- The part holds down the top of a wheel suspension spring on its post.
- Datum: the post's top face, on its axis.
- Post: 10 mm diameter, with an M6 thread in its top.
- Round the post, flush with its top, sits a urethane stop sleeve of 15 mm outside diameter. It pushes upward on this part when the wheel reaches the end of its travel.
- Spring: 22 mm outside, 2.6 mm wire, closed ends. Its upper end must sit 22 mm above the datum and stay central.
- Spring force: 173 N at rest, 218 N with the wheel fully up.
- Dry indoor use; 2,000 needed a year.

Everything here is round and on one axis, so the cap is turned from aluminium bar in two chuckings.

A 15 mm nose, 22 mm long, stands on the post and sets the height of the spring's seat. Its end face is as wide as the urethane sleeve, so it also keeps the sleeve from riding up off the post. The spring's bore is 22 - 2 x 2.6 = 16.8 mm. That leaves 0.9 mm round the nose, enough to centre the coils without rubbing.

The flange is 24 mm across, 1 mm wider than the spring all round, and 4 mm thick. A 6.6 mm hole runs right through for an M6 screw into the post. The flange's upper edge has a 0.5 mm chamfer. At 218 N the stresses are trivial, so the neighbours set the sizes, not strength.

CAD program (FreeCAD, mm):

```python
"""Spring cap."""

import FreeCAD as App
import Part
from FreeCAD import Vector

BASE_Z = 28
BASE_T = 4
DECK = BASE_Z + BASE_T
AXLE_Z = 75
TAIL_H = 20
SPRING_FITTED = 55
SPRING_Z = AXLE_Z + TAIL_H / 2
POST_L = 86
CAP_L = SPRING_Z + SPRING_FITTED - DECK - POST_L

stem = Part.makeCylinder(7.5, CAP_L)
flange = Part.makeCylinder(12, 3.5, Vector(0, 0, CAP_L))
rim = Part.makeCone(12, 11.5, 0.5, Vector(0, 0, CAP_L + 3.5))
bore = Part.makeCylinder(3.3, CAP_L + 6, Vector(0, 0, -1))

result = stem.multiFuse([flange, rim]).removeSplitter().cut(bore)
Part.show(result)
```
